- Job: a trim panel that fills a recess in the left shoulder of a pool robot's yellow shell and breaks up the large smooth surface. Relief may stand up to 3 mm proud.
- Datum: robot's middle at the level of the tracks' tread, 4.6 mm above the floor; x forward, y left, z up, in mm.
- Recess: 0.4 mm larger all round than a smooth closed curve through (9,170), (15,185), (40,189), (90,189), (128,184), (148,170), (126,153), (80,148), (35,148), (15,156). It is 2.15 mm deep.
- The panel continues the shell's skin, supplied as a surface. It passes z 188 at (0,177) and z 172 at (100,183).
- Fixing points in the shell: a seat at (126,171), z 157, with a pilot for a 2.9 mm screw from above; a 2 mm floor at (26,170), top at z 182, with a 3.4 mm hole for a 2.9 mm screw from below. They lie at the bottom of round wells, 11.6 and 7.2 mm across there, which open into the recess.
- Loads: knocks by hand. Sun, chlorine and salt water.
- 3,000 a year.

The panel must lie flush in a shallow curved recess and stay bright in the sun, so it is injection moulded in ASA. The plate is 2 mm thick, which leaves 0.15 mm under it, so it doesn't rock on the recess's floor.

Five gills at a pitch of 19 mm give the relief. Each starts with a step of about 2 mm and fades into the skin toward the front. They get narrower from 30 to 24 mm.

Two bosses reach down to the shell's seats. The front one is 10.8 mm across and holds a sunk screw head over a floor of 1.6 mm. The rear one is 6 mm across with a blind pilot, so its screw comes from inside and only one screw shows. The rear one's root has a radius of 0.6 mm. The front one's is sharp as drawn, so a knock could start a crack there: it needs a radius of 0.4 mm before the mould is made. A larger one could touch the rim of its well, which stands only 0.4 mm off. The plate's lower rim is rounded with 0.35 mm, as it would otherwise run out to a sharp edge. A small round notch is cut in the rear end.

The model, in CadQuery:

```python
"""Left shoulder panel."""

import math
import cadquery as cq

HALF_L = 210
END_LEAN = 2
SIDE_Y, SIDE_BOW = 206, 3
SEAM_TOP = 110
SEAM_R = 170
SEAM_ANGLE = 20
STATIONS = (-210, -170, -100, 0, 100, 170, 210)
SHOULDER_Y = (201, 196, 189, 185, 190, 198, 202)
SHOULDER_Z = (89, 113, 157, 194, 177, 131, 91)
SHOULDER_R = (15, 22, 34, 44, 39, 27, 17)
CROWN = (3, 3, 7, 10, 10, 12, 13)
HUMP_X, HUMP_L, HUMP_Y, HUMP_H, HUMP_EDGE, HUMP_FADE = -60, 128, 173, 25, 8, (20, -150)
HOLLOW_X, HOLLOW_L, HOLLOW_Y, HOLLOW_DEPTH, HOLLOW_HORN = -123, 33, 79, 6, 30
SCOOP_X, SCOOP_Y, SCOOP_DEPTH = (130, 165, 198), 90, 5
DRAFT = 0.6
RIB_R = 0.6
FEATHER_R = 0.35
PLATE_OUTLINE = ((9, 170), (15, 185), (40, 189), (90, 189), (128, 184), (148, 170), (126, 153), (80, 148), (35, 148), (15, 156))
PLATE_T, PLATE_SCREW, PLATE_SEAT, PLATE_NOTCH = 2, (126, 171), 157, (10, 170)
TAIL_SCREW = (26, 170)
TAIL_SEAT = 182
TAIL_BOSS = 6
GILL_X, GILL_PITCH, GILLS, GILL_Y, GILL_W, GILL_H = 18, 19, 5, 169, 30, 2.2


def tan(degrees):
    return math.tan(math.radians(degrees))


def pin(at, d, length, draft=0.0):
    """A round upright pin of diameter d at its root, which narrows by the draft."""
    at, up = cq.Vector(*at), cq.Vector(0, 0, 1)
    if draft:
        return cq.Solid.makeCone(d / 2, d / 2 - length * tan(draft), length, at, up)
    return cq.Solid.makeCylinder(d / 2, length, at, up)


def tub(x, y, r, z0, z1, at=(0, 0)):
    """A block of half sizes x and y with round corners, from z0 to z1."""
    return cq.Workplane("XY", origin=(*at, z0)).rect(2 * x, 2 * y).extrude(z1 - z0).edges("|Z").fillet(r)


def through(stations, rows, x):
    """Each row's value at x, on the smooth curve through its values at the stations."""
    shares = [math.prod((x - b) / (a - b) for b in stations if b != a) for a in stations]
    return [sum(s * v for s, v in zip(shares, row)) for row in rows]


def faired(corners, t):
    """The point at t (0 to 1) of the cubic spline that is drawn inside these corners."""
    spans = len(corners) - 3
    k = min(max(int(t * spans), 0), spans - 1)
    knots = [min(max(i - 3, 0), spans) / spans for i in range(k, k + 8)]
    p = [complex(*c) for c in corners[k:k + 4]]
    for level in (1, 2, 3):
        p = [a + (b - a) * (t - knots[j + level]) / (knots[j + 4] - knots[j + level]) for j, (a, b) in enumerate(zip(p, p[1:]))]
    return p[0].real, p[0].imag


def ease(v):
    v = min(max(v, 0), 1)
    return v * v * (3 - 2 * v)


def steps(start, n, end):
    """Values from start to end in n steps."""
    return [start + (end - start) * k / n for k in range(n)] + [end]


def seam(x):
    """Height of the arched joint between shell and side panel."""
    on_arc = min(abs(x), SEAM_R * math.sin(math.radians(SEAM_ANGLE)))
    return SEAM_TOP - SEAM_R + math.sqrt(SEAM_R ** 2 - on_arc ** 2) - (abs(x) - on_arc) * tan(SEAM_ANGLE)


def flank(x):
    return SIDE_Y + SIDE_BOW * (1 - (x / HALF_L) ** 2)


def deck(x, t):
    """The shell's section at x, from the crown (t = 0) to the seam (t = 1), with the hump, the hollow under the handle and the scoop under the hood."""
    y, z, r, crown = through(STATIONS, (SHOULDER_Y, SHOULDER_Z, SHOULDER_R, CROWN), x)
    w, foot = flank(x), seam(x)
    rise = 0.4 * (z - r - foot)
    y, z = faired([(0, z + crown), (0.35 * y, z + crown), (y - 1.3 * r, z + 0.55 * crown), (y, z), (w - 0.4 * (w - y), z - r), (w - 0.04 * rise, foot + rise), (w, foot)], t)
    inside = HUMP_L * (1 - ((max(HUMP_X - x, 0) / HUMP_L) ** 3 + (y / HUMP_Y) ** 4) ** (1 / 3))
    z += HUMP_H * ease((HUMP_FADE[0] - x) / (HUMP_FADE[0] - HUMP_FADE[1])) * (1 - (1 + math.exp(inside / 2)) ** (-2 / HUMP_EDGE))
    horn = HOLLOW_HORN / 2 * min(abs(y) / HOLLOW_Y, 1.2) ** 2
    z -= HOLLOW_DEPTH * ease((HOLLOW_L + horn - abs(x - HOLLOW_X - horn)) / 18 + 0.2) * ease((HOLLOW_Y - abs(y)) / 16 + 0.15)
    z -= SCOOP_DEPTH * ease((x - SCOOP_X[0]) / (SCOOP_X[1] - SCOOP_X[0])) * ease((SCOOP_X[2] - x) / 20) * ease((SCOOP_Y - abs(y)) / 20)
    return x, y, z


def sunk(surface, x, t, depth):
    """y and z of the point that lies depth under the surface, in the section at x."""
    at, h = x, 1e-3
    for _ in range(3):
        p, a, b = surface(at, t), surface(at + h, t), surface(at, t + h / 10)
        (ay, az), (by, bz) = ((a[1] - p[1]) / h, (a[2] - p[2]) / h), (b[1] - p[1], b[2] - p[2])
        n = (ay * bz - az * by, -bz, by)
        n = [v / math.hypot(*n) for v in n]
        y, z, at = p[1] - depth * n[1], p[2] - depth * n[2] + (at - x - depth * n[0]) * n[0] / max(n[2], 0.3), x + depth * n[0]
    return y, z


def curve(points):
    return cq.Edge.makeSpline([cq.Vector(*p) for p in points], parameters=list(range(len(points))))


def lean(x, z):
    """How far the shell leans inward at x and z."""
    return (x / HALF_L) ** 9 * tan(END_LEAN) * (z - seam(HALF_L))


def under(depth, x0, x1, t0, t1, ramp=0.0, step=5):
    """All that lies under a patch of the surface, from depth down."""
    sections = []
    for x in steps(x0, max(round((x1 - x0) / step), 4), x1):
        top = []
        for t in steps(t0, round((t1 - t0) * 50), t1):
            at = x
            for _ in range(3):
                y, z = sunk(deck, at, t, depth + ramp * (at - x0))
                at = x + lean(at, z)
            top.append((x, y, z))
        corners = [cq.Vector(*p) for p in (top[-1], (x, top[-1][1], 0), (x, top[0][1], 0), top[0])]
        sides = [cq.Edge.makeLine(a, b) for a, b in zip(corners, corners[1:])]
        sections.append(cq.Wire.assembleEdges([curve(top), *sides]))
    return cq.Solid.makeLoft(sections)


def under_plate(depth):
    return under(depth, -6, 165, 0.16, 0.72, step=9)


def plate_prism():
    """The shoulder panel's outline, drawn up through the shell."""
    edge = cq.Edge.makeSpline([cq.Vector(x, y, 120) for x, y in PLATE_OUTLINE], periodic=True)
    points = [(p.x, p.y) for p in edge.positions([k / 40 for k in range(40)])]
    return cq.Workplane("XY", origin=(0, 0, 120)).spline(points, periodic=True, makeWire=True).extrude(90)


def plate_well():
    return (
        cq.Workplane("XZ", origin=(*PLATE_SCREW, PLATE_SEAT))
        .polyline([(0, -1), (1.6, -1), (1.6, 1.6), (3.4, 1.6), (3.7, 20), (0, 20)])
        .close()
        .revolve(360, (0, 0), (0, 1))
    )


def at_tail_root(edge):
    """Whether this is the curve where the tail boss meets the panel's underside."""
    c = edge.Center()
    return edge.geomType() == "BSPLINE" and math.hypot(c.x - TAIL_SCREW[0], c.y - TAIL_SCREW[1]) < TAIL_BOSS / 3


def make_shoulder_panel_left():
    panel = plate_prism().intersect(cq.Workplane(obj=under_plate(0)))
    for k in range(GILLS):
        x, wide = GILL_X + k * GILL_PITCH, GILL_W - 1.5 * k
        ramp = under(-GILL_H - 0.2, x - 2, x + GILL_PITCH + 2, 0.2, 0.62, ramp=(GILL_H + 0.5) / GILL_PITCH)
        gill = tub(GILL_PITCH, wide / 2, wide / 2 - 0.5, 130, 200, (x + GILL_PITCH, GILL_Y + 0.5 * k))
        panel = panel.union(gill.intersect(cq.Workplane(obj=ramp)))
    panel = panel.cut(cq.Workplane(obj=under_plate(PLATE_T)))
    underside = panel.faces().filter(lambda f: f.normalAt().z < -0.5).sort(lambda f: f.Area())[-1]
    panel = underside.edges().fillet(FEATHER_R)

    core = under_plate(0.6)
    panel = panel.union(cq.Workplane(obj=pin((*PLATE_SCREW, PLATE_SEAT), 10.8, 20, -DRAFT).intersect(core)))
    panel = panel.union(cq.Workplane(obj=pin((*TAIL_SCREW, TAIL_SEAT), TAIL_BOSS, 20, -DRAFT).intersect(core)))
    panel = panel.edges().filter(at_tail_root).fillet(RIB_R)
    return (
        panel.cut(plate_well())
        .cut(cq.Workplane(obj=pin((*PLATE_NOTCH, 170), 7, 30)))
        .cut(cq.Workplane(obj=pin((*TAIL_SCREW, TAIL_SEAT), 2.4, 10, DRAFT)))
    )


result = make_shoulder_panel_left()
```
